Your part joins a robot's pole to the steel bracket that carries its tilting screen. Datum: the tube's top end, on its axis; x forward, y left, z up.

Tube: its bore is true for 48 mm down, with half outline (x, y) (−10.3, 16.5), (−8, 21.3), (5.9, 21.3), (9.5, 12.5). Three M4 screws enter at z −15: one in front at y 0, one on each side at x −1.

Bracket: flat underside at z 29. Two M4 screws come down at (−1.5, 3.5) and (−1.5, −4.5). Two 3.15 mm holes for alignment lie at (−7.5, 2) and (4.5, −16.5). A rubber grommet for the wires, 7.2 mm across, hangs 9 mm below it at (−1.5, −12.5).

Housing: once your part is on the bracket, a plastic collar slides up over it from below, and in the end stands on the tube's top end. Its opening there is the bore's outline with 0.05 mm more a side.

A 30 N push on the screen acts up to 220 mm above the datum. The head must not rock. A 3.3 mm cable passes through. 2,000 a year.

The push gives 30 × 0.22 = 6.6 N m at the tube's mouth, so the fit there decides whether the head rocks. I enter the tube by 45 mm. A casting needs draft, which would let it bear at one end only, so the plug is cast with 0.3 mm of stock and milled parallel, with 0.05 mm of play a side. It is set forward so that the front screw draws it onto the bore's front.

A380 die casting gives the hollow shape at once. The cable way opens at the bottom and leaves 4.5 to 5 mm of wall at the front and sides where the M4 threads are cut. Once milled, the last 1.25 mm of the plug taper to lead it in.

The collar stands on the tube's end, so the body has no shoulder there. The collar clears the milled plug by 0.05 mm in front and 0.1 mm at the sides, and the body starts 0.05 mm inside the plug's outline and narrows upward. Above the tube the body continues to a 6 mm deck under the bracket, with two M4 threads and an 8 mm hole for the grommet. Two cast pips, 3 mm across, enter the bracket's holes and set its direction, so the screws only clamp.

CAD program (CadQuery, mm):

```python
"""Head spigot. x and y are the brief's; z = 0 is the height of the screen's tilt axis, 50 above the tube's top end."""

import math
import cadquery as cq

TILT_AHEAD, TILT_UP = 35, 445  # the screen's tilt axis: ahead of the tube's axis, and along it from the same zero as TUBE_TO
TUBE = [(-12, 17), (-9, 23), (7, 23), (12, 11)]
GROOVE = [(12, 5.5), (11.2, 4.5)]
TUBE_BORE = [(-10.5, 16.6), (-8.1, 21.5), (6, 21.5), (9.7, 12.6)]
TUBE_TO = 395
TUBE_SCREW = 15
LAND_SIZED = 0.2
SPIGOT_L, SPIGOT_PLAY, SPIGOT_STOCK, SPIGOT_DRAFT, SPIGOT_LEAD = 45, 0.05, 0.3, 0.6, 2
CORE = [(-8.3, 14.1), (-6.1, 16.9), (3.2, 16.9), (5.5, 13.1)]  # cable way at a spigot's mouth
CORE_DRAFT = 1.1
SPIGOT_TOP = -21
SPIGOT_DECK = 6
SPIGOT_SCREWS, POD_CABLE = [(-36.5, 3.5), (-36.5, -4.5)], (-36.5, -12.5)  # here and in SPIGOT_PIPS, x is from the screen's tilt axis
SPIGOT_PIPS, PIP_D = [(-42.5, 2), (-30.5, -16.5)], 3  # they clock the bracket
POD_CABLE_D = 8


def tan(degrees):
    return math.tan(math.radians(degrees))


def whole(half):
    """A closed outline from its left half, counterclockwise."""
    return [*[(x, -y) for x, y in half], *reversed(half)]


def inset(points, by):
    """The polygon with every side moved inward."""
    corners = [cq.Vector(*p) for p in points]
    up = cq.Vector(0, 0, 1)
    moved = []
    for a, b, c in zip(corners[-1:] + corners[:-1], corners, corners[1:] + corners[:1]):
        m, n = up.cross((b - a).normalized()), up.cross((c - b).normalized())
        moved.append(b + (m + n) * (by / (1 + m.dot(n))))
    return [(p.x, p.y) for p in moved]


def outline(points, radius):
    """A polygon with rounded corners."""
    return cq.Sketch().polygon([*points, points[0]]).vertices().fillet(radius)


def lofted(z0, z1, lower, upper):
    """A ruled solid between two outlines."""
    return (
        cq.Workplane("XY", origin=(0, 0, z0))
        .placeSketch(lower, upper.moved(cq.Location((0, 0, z1 - z0))))
        .loft(ruled=True)
    )


def spigot_section(stock=0):
    """The front screw draws the spigot against the front of the tube's bore, so all play lies behind."""
    return outline([(x + SPIGOT_PLAY, y) for x, y in inset(whole(TUBE_BORE), LAND_SIZED + SPIGOT_PLAY - stock)], 1.5)


# About the tube's axis, with heights from the screen's tilt axis
root = TUBE_TO - TILT_UP
mouth = root - SPIGOT_L
deck = SPIGOT_TOP - SPIGOT_DECK
lead = SPIGOT_LEAD * 0.5 / (SPIGOT_STOCK + 0.5)  # what milling leaves of the lead-in

# The parallel plug that enters the tube, its lead-in, and the drafted head above
head = (
    cq.Workplane("XY", origin=(0, 0, mouth + lead))
    .placeSketch(spigot_section())
    .extrude(SPIGOT_L - lead)
    .union(lofted(mouth, mouth + lead, spigot_section(-0.5), spigot_section()))
    .union(
        lofted(
            root,
            SPIGOT_TOP,
            spigot_section(-0.05),
            spigot_section(-0.05 - (SPIGOT_TOP - root) * tan(SPIGOT_DRAFT)),
        )
    )
)

pips = (
    cq.Workplane("XY", origin=(TILT_AHEAD, 0, SPIGOT_TOP))
    .pushPoints(SPIGOT_PIPS)
    .circle(PIP_D / 2)
    .extrude(2, taper=5)
)
head = head.union(pips)

# Cable ways
cable_way = lofted(
    mouth,
    deck,
    outline(whole(CORE), 1.5),
    outline(inset(whole(CORE), (deck - mouth) * tan(CORE_DRAFT)), 1.5),
)
pod_cable = (
    cq.Workplane("XY", origin=(POD_CABLE[0] + TILT_AHEAD, POD_CABLE[1], deck))
    .circle(POD_CABLE_D / 2)
    .extrude(SPIGOT_DECK, taper=-3)
)
head = head.cut(cable_way).cut(pod_cable)

# The three screws at the tube's end
screw_z = root - TUBE_SCREW
middle = (TUBE[1][0] + TUBE[2][0]) / 2
front_hole = cq.Workplane("YZ", origin=(GROOVE[1][0], 0, screw_z)).circle(2).extrude(-8)
side_holes = cq.Workplane("XZ", origin=(middle, 0, screw_z)).circle(2).extrude(TUBE[1][1], both=True)
head = head.cut(front_hole).cut(side_holes)

# The bracket's screws
deck_holes = (
    cq.Workplane("XY", origin=(TILT_AHEAD, 0, SPIGOT_TOP))
    .pushPoints(SPIGOT_SCREWS)
    .circle(2)
    .extrude(-SPIGOT_DECK)
)
result = head.cut(deck_holes)
```
